At one corner, an electronics housing has to be tied down to the deck of a demonstration car. Design the piece that does it; 10 a year.

Datum: the axis of an M5 screw that goes down into the deck, at the top of the flat ear it passes through. The ear is 24 mm wide and reaches 10 mm beyond the screw, away from the housing. The housing's vertical end face is 22 mm from the screw's axis, with an M4 thread 13 mm above the ear, in line with the screw.

Both screws must be reachable with the housing in place. Heights may be out by 0.4 mm. In transport this corner sees 20 N upward at the housing. Indoors.

Two faces at right angles and two screws make this a bent angle. It is laser-cut from 2 mm 5052-H32, which bends without cracking at a 2 mm inner radius, then bent once and anodised.

The foot runs from 9 mm beyond the M5 screw to the housing's face, 22 mm the other way, so it stays on the ear. The upright is 20 mm high and the whole piece 16 mm wide. Both screws go in from the open side of the angle, away from the housing, where a key reaches them.

The M5 hole is 5.5 mm. The M4 hole is a slot, 4.5 mm wide and 5.5 mm high, so the screw can shift 0.5 mm up or down and takes up the height error without straining the housing.

At the edge of the M5 head the 20 N acts 17.25 mm away: 345 N mm on 16 x 2² / 6 = 10.7 mm³, or 32 MPa.

CAD program (build123d, mm):

```python
"""Foot angle. A foot on z = 0 with its screw at the origin, and an upright whose outer face lies against the housing."""

from build123d import *

BAR = 20
BEARER = 113
CLEAR = {2.2: 2.4, 2.5: 2.7, 3: 3.4, 4: 4.5, 5: 5.5}
DECK_POST_X = 103
DECK_CROSS_X = [DECK_POST_X - k * (BEARER + BAR) for k in range(3)]
THIN = 2
BEND_R = 2
SHEET_CORNER = 2
FINS = 27
FIN = 3
FIN_PITCH = 9
UNIT_LENGTH = (FINS - 1) * FIN_PITCH + FIN
UNIT_X = -37.5
FOOT_WIDTH, FOOT_HEIGHT, FOOT_TOE, FOOT_SCREW_UP, FOOT_ADJUST = 16, 20, 9, 13, 1
UP = (Align.CENTER, Align.CENTER, Align.MIN)
FRONT_FOOT_X = DECK_CROSS_X[0] - UNIT_X
FOOT_HEEL = FRONT_FOOT_X - UNIT_LENGTH / 2

heel = FOOT_HEEL
with BuildPart() as angle:
    with BuildSketch(Plane.XZ) as section:
        Polygon((-FOOT_TOE, 0), (heel, 0), (heel, FOOT_HEIGHT), (heel - THIN, FOOT_HEIGHT), (heel - THIN, THIN), (-FOOT_TOE, THIN), align=None)
        fillet(section.vertices().sort_by_distance((heel - THIN, THIN, 0))[0], BEND_R)
        fillet(section.vertices().sort_by_distance((heel, 0, 0))[0], BEND_R + THIN)
    extrude(amount=FOOT_WIDTH / 2, both=True)
    fillet(angle.edges().filter_by(Axis.Z).group_by(Axis.X)[0], SHEET_CORNER)
    fillet(angle.edges().filter_by(Axis.X).group_by(Axis.Z)[-1], SHEET_CORNER)
    Cylinder(CLEAR[5] / 2, THIN, align=UP, mode=Mode.SUBTRACT)
    with BuildSketch(Plane.YZ.offset(heel)):
        with Locations((0, FOOT_SCREW_UP)):
            SlotCenterToCenter(FOOT_ADJUST, CLEAR[4], rotation=90)
    extrude(amount=-THIN, mode=Mode.SUBTRACT)

result = angle.part
```
